Each drive wheel of a cleaning robot hangs under the floor plate on one bracket. The datum is the wheel's axle and the face against which the axle's flange seats; outward is toward the wheel.

Requirements:
- Axle flange 80 mm across on the inner side, with a 40 mm spigot 5 mm long pointing outward; four M6 bolts on a 64 mm circle, shared with the gearmotor behind.
- Floor plate underside 110 mm above the axle. Four M8 bolts, 55 mm to each side of the axle, 26 and 48 mm inward.
- Wheel radius 100 mm, its middle 47 mm outward, its inner face 22 mm outward.
- Load: 830 N upward and 500 N sideways at the ground, both doubled by a knock at a threshold.
- Wet floor, detergent.
- The deburring tumbler takes blanks up to 300 mm.
- 2,400 a year.

The bracket joins an upright face to a level one, which is one bend in a plate. The worst place is the inner end of that bend, where the level leg meets the floor plate. The wheel load acts 56 mm outward of it and the side force 207 mm below it, together 150 N m. On a section 140 mm wide and 6 mm thick that gives 179 MPa, and 357 MPa in a knock. S235 would fold, because its whole section yields at 1.5 × 235 = 352 MPa. S355 just reaches its yield at the surface, which I accept for a rare knock.

So it is 6 mm S355, laser-cut and bent with a 9 mm inner radius. The plate is 140 mm wide at the top, where the moment is greatest, and narrows to 92 mm below the axle. The 40.2 mm hole centres the axle's spigot, so the M6 bolts only clamp. The flange turns inward, away from the wheel, where the M8 bolts can be reached. The blank is small enough for the tumbler, and a powder coat keeps off the wet. The 40.2 mm hole is plugged for the coating: 0.08 mm a side would take 0.16 mm of its 0.2 mm play, and the laser's scatter could take the rest. Its bare rim is greased when the axle goes in.

CAD program (build123d, mm):

```python
"""Wheel bracket. The origin lies on the axle, in the face where its flange seats; z points outward, y up."""

from math import acos, cos, radians, sin, tan
from build123d import *

Y = Vector(0, 1, 0)
Z = Vector(0, 0, 1)
ADD, CUT, COMMON = Mode.ADD, Mode.SUBTRACT, Mode.INTERSECT
SIDES = (1, -1)  # +x, -x
CLEAR = {3: 3.4, 4: 4.5, 5: 5.5, 6: 6.6, 8: 9, 10: 11}  # ISO 273 clearance holes


def at(point, way=Z, x_dir=None):
    """A place whose z points along way; for a screw, toward its head."""
    return Plane(point, x_dir=x_dir, z_dir=way).location


def places(points, way=Z):
    return [at(point, way) for point in points]


def paired(points):
    """Each point, and its image at -x."""
    return [(side * p[0], *p[1:]) for p in points for side in SIDES]


def circle(d, count, z, start=0, way=Z):
    turns = [radians(start + 360 * k / count) for k in range(count)]
    return places([(d / 2 * cos(t), d / 2 * sin(t), z) for t in turns], way)


def whole(half):
    """A symmetric outline from the corners (u, v, radius) of its +u half."""
    return [*half, *[(-p[0], *p[1:]) for p in reversed(half)]]


def corner(before, here, after, r):
    """Start, middle and end of the arc that rounds a corner."""
    a, b = (before - here).normalized(), (after - here).normalized()
    half = acos(a.dot(b)) / 2
    return here + a * (r / tan(half)), here + (a + b).normalized() * (r / sin(half) - r), here + b * (r / tan(half))


def outline(corners, grow=0.0):
    """The face inside corners (u, v, radius), with every side moved out by grow."""
    points = [Vector(c[0], c[1]) for c in corners]
    turn = 1 if sum(a.cross(b).Z for a, b in zip(points, points[1:] + points[:1])) > 0 else -1
    moved, radii = [], []
    for before, here, after, c in zip(points[-1:] + points, points, points[1:] + points[:1], corners):
        m, n = ((q - p).normalized().cross(Z) * turn for p, q in ((before, here), (here, after)))
        moved.append(here + (m + n) * (grow / (1 + m.dot(n))))
        radii.append(max(c[2] + (grow if m.cross(n).Z * turn > 0 else -grow), 0.5) if len(c) > 2 and c[2] else 0)
    arcs = [corner(a, b, c, r) if r else (b, b, b) for a, b, c, r in zip(moved[-1:] + moved, moved, moved[1:] + moved[:1], radii)]
    edges = []
    for arc, following, r in zip(arcs, arcs[1:] + arcs[:1], radii):
        edges += [Edge.make_three_point_arc(*arc)] if r else []
        edges += [Edge.make_line(arc[2], following[0])] if (arc[2] - following[0]).length > 1e-4 else []
    return Face(Wire(edges))


def bent_section(path, t, r):
    """The section of a sheet whose face runs through path; the metal lies to its left, and r is the inner radius."""
    points = [Vector(*p) for p in path]
    ways = [(b - a).normalized() for a, b in zip(points, points[1:])]
    near, far = [(*path[0], 0)], [(*tuple(points[0] + Z.cross(ways[0]) * t)[:2], 0)]
    for point, a, b in zip(points[1:], ways, ways[1:]):
        m, n, left = Z.cross(a), Z.cross(b), a.cross(b).Z > 0
        near.append((point.X, point.Y, r + t if left else r))
        far.append((*tuple(point + (m + n) * (t / (1 + m.dot(n))))[:2], r if left else r + t))
    return [*near, (*path[-1], 0), (*tuple(points[-1] + Z.cross(ways[-1]) * t)[:2], 0), *reversed(far)]


def pad(plane, corners, z0, z1, mode=ADD, grow=0.0):
    extrude(plane.offset(z0) * outline(corners, grow), z1 - z0, dir=plane.z_dir, mode=mode)


def turned(profile, spots=(Location(),), mode=ADD):
    """A revolve about z of the corners (diameter, z), at each of spots."""
    solid = Solid.revolve(Plane.XZ * outline([(c[0] / 2, *c[1:]) for c in profile]), 360, Axis.Z)
    add([spot * solid for spot in spots], mode=mode)


def rod(d, z0, z1, spots=(Location(),), mode=ADD, d1=None):
    turned([(0, z0), (d, z0), (d1 or d, z1), (0, z1)], spots, mode)


def holes(spots, d, depth, start=0):
    rod(d, -depth, -start, spots, CUT)


HEM_Z = 210
WHEEL_D = 200
BRACKET_T = 6
BRACKET_TOP = HEM_Z - WHEEL_D / 2
BRACKET_BOLTS = places(paired([(55, BRACKET_TOP - BRACKET_T, z) for z in (-26, -48)]), -Y)
GEAR_BOLTS = circle(64, 4, BRACKET_T, 45)


def folded(plane, path, t, z0, z1, r=None):
    """A length of bent sheet."""
    pad(plane, bent_section(path, t, r or t), z0, z1)


with BuildPart() as bracket:
    folded(Plane.YZ, [(-48, BRACKET_T), (BRACKET_TOP, BRACKET_T), (BRACKET_TOP, -61)][::-1], BRACKET_T, -70, 70, 9)
    pad(Plane.XY, whole([(46, -48, 20), (70, 70), (70, 120)]), -70, 10, COMMON)
    holes([Pos(0, 0, BRACKET_T)], 40.2, BRACKET_T)
    holes(GEAR_BOLTS, CLEAR[6], BRACKET_T)
    holes(BRACKET_BOLTS, CLEAR[8], BRACKET_T)

result = bracket.part
```
